Each of five tiers on a wind rotor's shaft needs one piece that holds both blades; 7,500 a year.

Datum: the shaft's axis at mid-height of the tier, x and y level. The shaft is 60 mm across plus its coating. An M6 bolt along y clamps the piece: on the +y side it runs in a 10 mm spacer, and it pulls the -y wall against the shaft. The washers sit 39 mm out at +y, on the spacer, and 38 mm out at -y.

Each blade takes two M6 screws. One blade's inner face passes (253, -15), facing 17° clockwise of +x and 8.6° up, and (-53.5, -23), facing 171° and 4.4° up. The other blade is the same, turned 180°. A 20 mm rubber washer, squeezed to 2.6 mm, goes under the blade at each screw.

Per blade, a gust gives 190 N, and spin at 500 rpm gives 270 N outward. Keep it light; it stands outdoors.

I make one A356 casting with a hub, two long arms and two short lugs. Cast in a gravity die, it needs machining only at the bore, the bolt's holes and seats, and the four pads, which are faced square to the twisted blade and tapped.

If the tip took both of a blade's loads sideways, 460 N, the arm would bend to about 80 MPa at its worst place, 135 mm in from the pad, where it is 20 mm across. Closer in it swells to 27 mm, so the root stays at about 50 MPa although the lever grows to 205 mm. The tips widen to 26 mm pads for the 20 mm rubber, and their M6 threads are 14 mm deep, as aluminium needs.

The hub is 80 mm across and 34 mm high. Its 60.8 mm bore slides over the coated shaft. I bore it 0.4 mm off centre toward +y, so that the arm runs true once the bolt has drawn its far wall against the shaft. A cast pip marks the top.

The part in CadQuery (millimetres):

```python
"""Cross arm."""

import math
import cadquery as cq

PITCH = {3: 0.5, 4: 0.7, 5: 0.8, 6: 1.0, 8: 1.25, 10: 1.5, 12: 1.75}  # ISO 261 coarse
CLEAR = {3: 3.4, 4: 4.5, 5: 5.5, 6: 6.6, 8: 9.0, 12: 13.5}  # ISO 273 medium
TAP_DRILL = {3: 2.5, 4: 3.3, 5: 4.2, 6: 5.0, 8: 6.8, 10: 8.5, 12: 10.2}
DRILL_POINT, RUN_OUT = 118, 1.6  # degrees; pitches drilled past a thread
CAST_DRAFT = 3
SHAFT_D = 60
BLADE_H = 1300
BLADE_TWIST = 185
ROOT_CENTRE, ROOT_R, TIP_R = (67, -42), 122, 215
BLEND_ANGLE = -78
TWIST = BLADE_TWIST / BLADE_H  # degrees a millimetre
ARM_D, ARM_OFFSET = 19, 15
PAD_D, PAD_L, PAD_FLARE = 26, 5, 34
ARM_ROOT_D, ARM_ROOT_X, ARM_FLARE_X, ARM_FILLET = 27, 44, 150, 2  # the root swells with the bending that the blades' spin gives it
ARM_HUB_D, ARM_HUB_H, ARM_BORE, ARM_LEAD = 80, 34, 60.8, 1  # the bore passes over the coated shaft
PIP_D, PIP_H, PIP_R = 4, 1, 35  # a cast pip marks the arm's top
ARM_BORE_SHIFT = (ARM_BORE - SHAFT_D) / 2  # so that the arm runs true once it is drawn against the shaft
LUG_D, LUG_L, LUG_ANGLE = 20, 30, 171
TIP_STOCK, LUG_STOCK = 6, 2.5  # cast on for facing the pads
CROSS_M, CROSS_ANGLE, CROSS_GRIP, CROSS_SPOT = 6, 90, 76, 16
SPACER_HOLE = 10.5
BLADE_M, BLADE_TAP = 6, 14
SEAT_RISE = 2.6


def polar(r, angle, z=0):
    return cq.Vector(r * math.cos(math.radians(angle)), r * math.sin(math.radians(angle)), z)


def radial(r, angle, z):
    """A plane whose Z points away from the turbine's axis, with Y upward."""
    return cq.Plane(polar(r, angle, z), xDir=polar(1, angle + 90), normal=polar(1, angle))


def blade_seat(centre, radius, angle):
    """The middle of a pad's face, Z along the twisted scoop's outward normal."""
    out = polar(1, angle)
    point = cq.Vector(centre) + out * radius
    normal = (out - cq.Vector(0, 0, math.radians(TWIST) * point.cross(out).z)).normalized()
    return cq.Plane(point - normal * SEAT_RISE, xDir=polar(1, angle + 90), normal=normal)


TIP_CENTRE = cq.Vector(ROOT_CENTRE) + polar(ROOT_R - TIP_R, BLEND_ANGLE)
TIP_SEAT = blade_seat(TIP_CENTRE, TIP_R, math.degrees(math.asin((-ARM_OFFSET - TIP_CENTRE.y) / TIP_R)))
ROOT_SEAT = blade_seat(ROOT_CENTRE, ROOT_R, LUG_ANGLE)
CROSS_SEATS = [radial(CROSS_GRIP / 2, angle, 0) for angle in (CROSS_ANGLE, CROSS_ANGLE + 180)]


def both_sides(body):
    """The body and its twin, half a turn round the turbine's axis."""
    return body.union(body.rotate((0, 0, 0), (0, 0, 1), 180))


def drill_point(d, angle=DRILL_POINT):
    return d / 2 / math.tan(math.radians(angle / 2))


def drafted(height):
    return height * math.tan(math.radians(CAST_DRAFT))


def tapped(d, depth):
    """What a tapped hole takes away: the thread, plain at its major diameter, and the tap drill's run-out."""
    core, floor = TAP_DRILL[d], depth + RUN_OUT * PITCH[d]
    return (
        cq.Workplane("XZ")
        .polyline([(0, 1), (0, -floor - drill_point(core)), (core / 2, -floor), (core / 2, -depth), (d / 2, -depth), (d / 2, 1)])
        .close()
        .revolve(360, (0, 0, 0), (0, 1, 0))
    )


def long_arm(pad):
    end = pad + PAD_L + TIP_STOCK
    # the middle of the root's flare, an arc that runs out tangent to the arm
    run, rise = ARM_FLARE_X - ARM_ROOT_X, (ARM_ROOT_D - ARM_D) / 2
    half_chord = math.hypot(run, rise) / 2
    flare_middle = (ARM_FLARE_X - half_chord, ARM_D / 2 + half_chord * math.tan(math.atan2(rise, run) / 2))
    return (
        cq.Workplane(cq.Plane((0, 0, 0), xDir=(1, 0, 0), normal=(0, -1, 1)))
        .moveTo(ARM_FLARE_X, ARM_D / 2)
        .lineTo(pad - PAD_FLARE, ARM_D / 2)
        .tangentArcPoint((pad, PAD_D / 2), relative=False)
        .lineTo(end, PAD_D / 2)
        .lineTo(end + drafted(PAD_D), 0)
        .lineTo(0, 0)
        .lineTo(0, ARM_ROOT_D / 2)
        .lineTo(ARM_ROOT_X, ARM_ROOT_D / 2)
        .threePointArc(flare_middle, (ARM_FLARE_X, ARM_D / 2))
        .close()
        .revolve(360, (0, 0, 0), (1, 0, 0))
    )


def lug():
    end, r = LUG_L + LUG_STOCK, LUG_D / 2
    return (
        cq.Workplane(cq.Plane((0, 0, 0), xDir=(1, 1, 0), normal=(1, -1, 0)))
        .moveTo(0, -r)
        .threePointArc((r * math.sqrt(0.5), -r * math.sqrt(0.5)), (r, 0))
        .lineTo(r, end)
        .lineTo(0, end + drafted(LUG_D))
        .close()
        .revolve(360, (0, 0, 0), (0, 1, 0))
    )


def arm_casting():
    """The hub, and for each blade a long arm to its tip and a lug at its root."""
    top = ARM_HUB_H / 2
    edge = ARM_HUB_D / 2 - drafted(top)
    section = (
        cq.Sketch()
        .segment((edge, -top), (0, -top))
        .segment((0, top))
        .segment((edge, top))
        .arc((edge, top), (ARM_HUB_D / 2, 0), (edge, -top))
        .assemble()
        .vertices(">X")
        .fillet(1)
    )
    hub = cq.Workplane("YZ").placeSketch(section).revolve(360, (0, 0, 0), (0, 1, 0))

    arm = long_arm(TIP_SEAT.origin.x - PAD_L).translate((0, -ARM_OFFSET, 0))
    body = hub.union(both_sides(arm)).edges("not (%LINE or %CIRCLE)").fillet(ARM_FILLET)

    lug_place = radial(-LUG_L, LUG_ANGLE, 0).location
    root_lug = cq.Workplane(obj=lug().val().moved(lug_place)).translate((ROOT_SEAT.origin.x, ROOT_SEAT.origin.y, 0))
    body = (
        body.union(both_sides(root_lug))
        .edges("not (%LINE or %CIRCLE)")
        .filter(lambda e: e.Center().x * e.Center().y > 0)  # the lugs' quadrants, clear of the arms
        .fillet(ARM_FILLET)
    )

    pip = cq.Solid.makeCone(PIP_D / 2, (PIP_D - PIP_H) / 2, PIP_H, polar(PIP_R, CROSS_ANGLE + 180, top), cq.Vector(0, 0, 1))
    return body.union(cq.Workplane(obj=pip))


part = arm_casting()

# the pads, faced square to the blade and tapped
pad_cut = cq.Workplane("XY").circle(PAD_D / 2 + PAD_L).extrude(PAD_D).union(tapped(BLADE_M, BLADE_TAP))
for seat in (TIP_SEAT, ROOT_SEAT):
    part = part.cut(both_sides(cq.Workplane(obj=pad_cut.val().moved(seat.location))))

# the bore, with a lead at each mouth
bore_r, mouth_r, mouth_z = ARM_BORE / 2, ARM_BORE / 2 + ARM_LEAD, ARM_HUB_H / 2
bore = (
    cq.Workplane("XZ", origin=polar(ARM_BORE_SHIFT, CROSS_ANGLE))
    .polyline([
        (0, -mouth_z), (mouth_r, -mouth_z), (bore_r, -mouth_z + ARM_LEAD),
        (bore_r, mouth_z - ARM_LEAD), (mouth_r, mouth_z), (0, mouth_z),
    ])
    .close()
    .revolve(360, (0, 0, 0), (0, 1, 0))
)
part = part.cut(bore)

for seat, d in zip(CROSS_SEATS, (SPACER_HOLE, CLEAR[CROSS_M])):
    part = part.cut(cq.Workplane(seat).circle(CROSS_SPOT / 2).extrude(PAD_L))
    part = part.cut(cq.Workplane(seat).circle(d / 2).extrude(-CROSS_GRIP / 2))

result = part
```
